- Roof of a six-legged rover's electronics bay. It carries an instrument tower and an emergency stop button.
- Datum: body centre; seen from the front, x right, y back. The deck below is a hexagon 351 mm across flats with 18 mm corner radii and a corner at the front.
- Six 8 mm posts with M4 threads stand at radius 140, one toward each corner.
- The tower stands on four M4 rods at x 60 and 140, y 2 and 82. Sockets hang through the plate under it, centred at (92, 24), (80, 39) and (112, 39).
- The button needs a 16.3 mm hole in a panel of 3.5 mm at most. Its nut is 20 mm across, its head 30. It must be reachable from behind, clear of the legs at the corners.
- Load: 50 N sideways, 225 mm above the plate.
- The boards below stay visible.
- Three a year.

The boards below must stay visible, so the plate is clear acrylic, cut by laser to the deck's outline. It is 4 mm thick. The 50 N push gives 11 N m at the tower's foot, for which I estimate 38 MPa against a breaking stress of about 70. That has to be tested.

The button accepts only 3.5 mm. Thinning the whole plate would weaken the tower's seat, so a 26 mm recess is milled from below and leaves 3.2 mm. It gives the 20 mm nut 3 mm all round, and its inner corner has a 0.5 mm radius, since acrylic cracks from sharp ones. The button sits at (62, 135), near the middle of a side and so between two legs.

A 64 x 32 mm window with 6 mm corners lets all three sockets and their plugs through. Post and rod holes are 4.5 mm. Six more of that size on the left are spare.

The model, in build123d:

```python
"""Top plate."""

from functools import cache
from math import cos, radians, sin
from build123d import *

CLEAR_M4 = 4.5
BODY_ACROSS, HIP_R = 400, 182
CORNER_R = BODY_ACROSS / 2 - HIP_R
APOTHEM = HIP_R * cos(radians(30)) + CORNER_R
TOP_T = 4
BODY_POST_R = 140
STOP_AT = (62, 135)  # on the top plate behind the tower, where no leg reaches
STOP_HOLE = 16.3
STOP_PANEL_T, STOP_RECESS, STOP_RECESS_R = 3.2, 26, 0.5  # the button takes a panel of 3.5 at most, so its nut sits in a recess
SPARE_HOLES = [(-101, -38), (-101, -6), (-101, 26), (-79, 62), (-63, 95), (-52, 82)]
LEG_ANGLES = [-90 + 60 * k for k in range(6)]
TOWER_AT = (100, 42)
ROD_PITCH = 80
RODS = [(x * ROD_PITCH / 2, y * ROD_PITCH / 2) for x in (-1, 1) for y in (-1, 1)]
TOWER_WINDOW, TOWER_WINDOW_AT = (64, 32), (-4, -10)  # under the controller's sockets
UP = (Align.CENTER, Align.CENTER, Align.MIN)


def ring(diameter, count=4, start=45, centre=(0, 0)):
    """Points on a pitch circle."""
    angles = [radians(start + 360 * k / count) for k in range(count)]
    return [(centre[0] + diameter / 2 * cos(a), centre[1] + diameter / 2 * sin(a)) for a in angles]


def placed(place, points):
    """Plan points of a part, as they lie on the plate that carries it."""
    return [tuple((place * Pos(*p)).position)[:2] for p in points]


BODY_POSTS = ring(2 * BODY_POST_R, 6, LEG_ANGLES[0])


def deck_outline():
    with BuildSketch() as outline:
        RegularPolygon(APOTHEM, 6, major_radius=False, rotation=30)
        fillet(outline.vertices(), CORNER_R)
    return outline.sketch


@cache
def make_top_plate():
    with BuildPart() as plate:
        extrude(deck_outline(), amount=TOP_T)
        with Locations(*BODY_POSTS, *placed(Pos(*TOWER_AT), RODS), *SPARE_HOLES):
            Hole(CLEAR_M4 / 2)
        with Locations(STOP_AT):
            Cylinder(STOP_RECESS / 2, TOP_T - STOP_PANEL_T, align=UP, mode=Mode.SUBTRACT)
            fillet(plate.edges(Select.LAST).sort_by(Axis.Z)[-1], STOP_RECESS_R)
            Hole(STOP_HOLE / 2)
        with BuildSketch(), Locations(TOWER_AT), Locations(TOWER_WINDOW_AT):
            RectangleRounded(*TOWER_WINDOW, 6)
        extrude(amount=TOP_T, mode=Mode.SUBTRACT)
    return plate.part


result = make_top_plate()
```
